1,200 of these a year join a cross rung to a landing leg on a cargo drone.

- Datum: the point where the two axes cross, at 90°.
- The leg is a 20 mm tube and runs straight through.
- The rung is an 18 mm tube with a 15 mm bore; its end stands 13 mm from the leg's axis.
- A 6 mm spring pin, 26 mm long, passes through the leg at the datum, square to both tubes. It mustn't stick out.
- When the aircraft lands with forward drag, the rung bends the joint with about 17 N·m in the plane of the tubes.
- Both tubes are bonded in.
- Wet grass, gravel, 0 to 40 °C.

The joint must hold two thin tubes square without cutting into either beyond the one pin hole. A moulded tee in PA6-GF30 does this, with one side core for each of its three mouths.

The run is 40 mm long and 25 mm across, about 2.4 mm of wall round the leg at its middle. The branch reaches 32 mm from the datum and holds 19 mm of rung. With two thirds of that as the lever, 17 N·m becomes a couple of about 1.3 kN on the socket. A ledge 13 mm out stops the rung, and its opening matches the rung's bore.

The bores start 0.1 mm over the tubes and widen toward their mouths by draft, which leaves room for adhesive, with a short lead-in at the end. Two flat bosses stand 26 mm apart over the pin, so it ends flush.

The part in CadQuery (millimetres):

```python
"""Rung tee."""

import math
import cadquery as cq

CORE_DRAFT = 0.6  # bores and pin hole
SKID_D = 18
LEG_D = 20
TEE_HALF, TEE_D, TEE_SEAT, RUNG_STOP = 20, 25, 13, 13
LEG_PIN = (6, 0.75, 2 * TEE_SEAT)  # ISO 13337: diameter, wall, length; flush with the two bosses


def tan(degrees):
    return math.tan(math.radians(degrees))


def pin(d, z0, z1, angle):
    """A boss or core pin: d across at z0, widening toward z1 by its draft."""
    points = [(0, z0), (d / 2, z0), (d / 2 + abs(z1 - z0) * tan(angle), z1), (0, z1)]
    return cq.Workplane("XZ").polyline(points).close().revolve(360, (0, 0), (0, 1))


def socket_profile(d, floor, mouth):
    """Half section, as (along, radius), of a drafted socket for a bonded tube, with its lead-in."""
    way = math.copysign(1, mouth - floor)
    r = d / 2 + 0.05
    wide = r + abs(mouth - floor) * tan(CORE_DRAFT)
    return [(floor, r), (mouth - way * 0.6, wide), (mouth, wide + 0.5)]


def branch_bore(branch, stop, mouth):
    """A tee's side socket; behind its ledge it opens into the run."""
    return [(0, branch / 2 - 1.8), (stop, branch / 2 - 1.5), *socket_profile(branch, stop, mouth)]


def tee_run(run):
    """The outside and the bore, along x, of a tee's straight part."""
    side = [(TEE_HALF - 6, TEE_D / 2), (TEE_HALF - 4, run / 2 + 2.3), (TEE_HALF, run / 2 + 2.1), (TEE_HALF, 0)]
    bore = [*socket_profile(run, 0, TEE_HALF), (TEE_HALF, 0)]
    return [
        cq.Workplane("XY")
        .polyline([(-x, r) for x, r in reversed(half) if x] + half)
        .close()
        .revolve(360, (0, 0), (1, 0))
        for half in (side, bore)
    ]


def tee(run, branch, stop, mouth, cross):
    """A tube runs through along x; another ends in the branch along y. The leg's pin lies at y = cross."""
    outside, bore = tee_run(run)
    neck = (
        cq.Workplane("XY")
        .polyline([(0, 0), (branch / 2 + 2.2, 0), (branch / 2 + 2.2, mouth), (0, mouth)])
        .close()
        .revolve(360, (0, 0), (0, 1))
    )
    socket = (
        cq.Workplane("XY")
        .polyline([(0, 0), *[(r, y) for y, r in branch_bore(branch, stop, mouth)], (0, mouth)])
        .close()
        .revolve(360, (0, 0), (0, 1))
    )
    piece = outside.union(neck)
    for way in (1, -1):
        piece = piece.union(pin(11, way * TEE_SEAT, way * 8, 5).translate((0, cross, 0)))
    piece = piece.cut(bore).cut(socket)
    for way in (1, -1):
        piece = piece.cut(pin(LEG_PIN[0] + 0.1, way * 7, way * 20, CORE_DRAFT).translate((0, cross, 0)))
    return piece


RUNG_TEE = (LEG_D, SKID_D, RUNG_STOP, 32, 0)

result = tee(*RUNG_TEE)
```
